Removable cabinet panels, 6.35 mm polypropylene, need something to screw into. One small block should serve all five places in the machine, which makes 750 a year. Each receives one M5 countersunk screw, 20 mm long, square through the panel. Distances are from the screw's axis:

1. Two places at the front: the hood's wall stands on a fixed wall, inner faces flush. The joint is 9.5 mm below the axis, and the block may be attached only to the fixed wall.
2. One at the rear panel's foot: the fixed base is 11 mm below.
3. Two at the rear panel's upper corners: the hood's side wall is 20 mm to the side.

All these parts are polypropylene. The rear panel weighs about 1 kg and comes off for service, so the threads are used again and again. Expect damp and traces of dilute acid.

Five places with three different neighbours can share one block if its screw hole is central and its sides match the given distances. I take polypropylene, because it can be welded to every one of them, and saw it from 19 mm strip.

- **40 mm long:** half of it is the 20 mm to the hood's side wall, so the end meets that wall. At the front, turned upright, it reaches 20 − 9.5 = 10.5 mm below the joint, which gives a 10.5 × 22 mm face on the fixed wall.
- **22 mm wide:** half of it is the 11 mm down to the base.
- **19 mm thick:** the screw passes 6.35 mm of panel and enters 13.65 mm, or 2.7 diameters. Plastic threads that are used often need that length.

The M5 thread goes right through, so the tap has no blind end to clear and the screw cannot bottom. A jig places it, so all blocks interchange.

CAD program (OpenSCAD, mm):

```openscad
// Cleat.

$fn = 96;

THICK = 19;  // 3/4 in polypropylene
CLEAT = [40, 22, THICK];
eps = 0.01;

// Holes of diameter d that go down from their mouths.
module drill(d, depth, mouths) {
    for (p = mouths)
        translate(p - [0, 0, depth + eps])
            cylinder(d = d, h = depth + 2 * eps);
}

module cleat() {
    difference() {
        translate([-CLEAT[0] / 2, -CLEAT[1] / 2, -THICK])
            cube(CLEAT);
        drill(5, THICK, [[0, 0, 0]]);
    }
}

cleat();
```
